- The core of a transformer is held by steel channels, and a threaded rod pulls on each end of every channel. This part makes both flanges share that pull.
- Channel: 80 high outside, 4 mm thick, yield 235 MPa. The flanges are 72 apart inside and 70 wide.
- Rod: M10, through 11 mm holes in both flanges, 27 from the web's outer face and 23 from the channel's end.
- Pull: 1.8 kN as assembled and about 2.4 kN once the windings are hot and have grown, from a nut on one flange.
- The part is put in from the channel's open side, before the rod, and must then stay in line with the holes.
- Surroundings: warm, dry air inside the cabinet, with steady 100 Hz hum.
- 2,400 a year.

A flange pulled on its own would bend. The rod acts 25 mm from the middle of the web, and about 46 mm of flange resists, 23 to each side: 2,400 × 25 / (46 × 4² / 6) = 489 MPa, where the steel yields at 235. Tied together, two flanges take about half each, 245 MPa. That passes yield by 4%, but only at the surface: a flat strip doesn't fold until this sum gives 1.5 × 235 = 353 MPa. The welded tube also keeps the flanges from tilting, which lowers the stress further.

The tie is a piece of S235 tube round the rod, sawn to length and tumbled. It is welded to both flanges and painted with the channel. Welding also keeps it from rattling.

It is 71 long, 1 mm less than the gap, so it slips in from the side. The 11 mm bore matches the flange holes, so a jig pin through all three lines them up for welding, and the M10 rod passes afterwards.

At 18 mm outside, the wall is 3.5, enough to weld to 4 mm flanges. The tube stands 14 mm clear of the web, which leaves room for the weld. Its 159 mm² carries 2.4 kN at 15 MPa.

The part in CadQuery (millimetres):

```python
"""Flange spacer. Sawn short to slip into a clamp, set on a jig pin through the tie rod's holes and welded to both flanges, which then share the rod's pull."""

import cadquery as cq

FRAME_T = 4
CLAMP_H = 80
SPACER_D, SPACER_WALL, SPACER_PLAY = 18, 3.5, 1
bore = SPACER_D - 2 * SPACER_WALL
outside = SPACER_D
height = CLAMP_H - 2 * FRAME_T - SPACER_PLAY

ring = cq.Workplane("XY").circle(outside / 2).circle(bore / 2).extrude(height)

result = ring
```
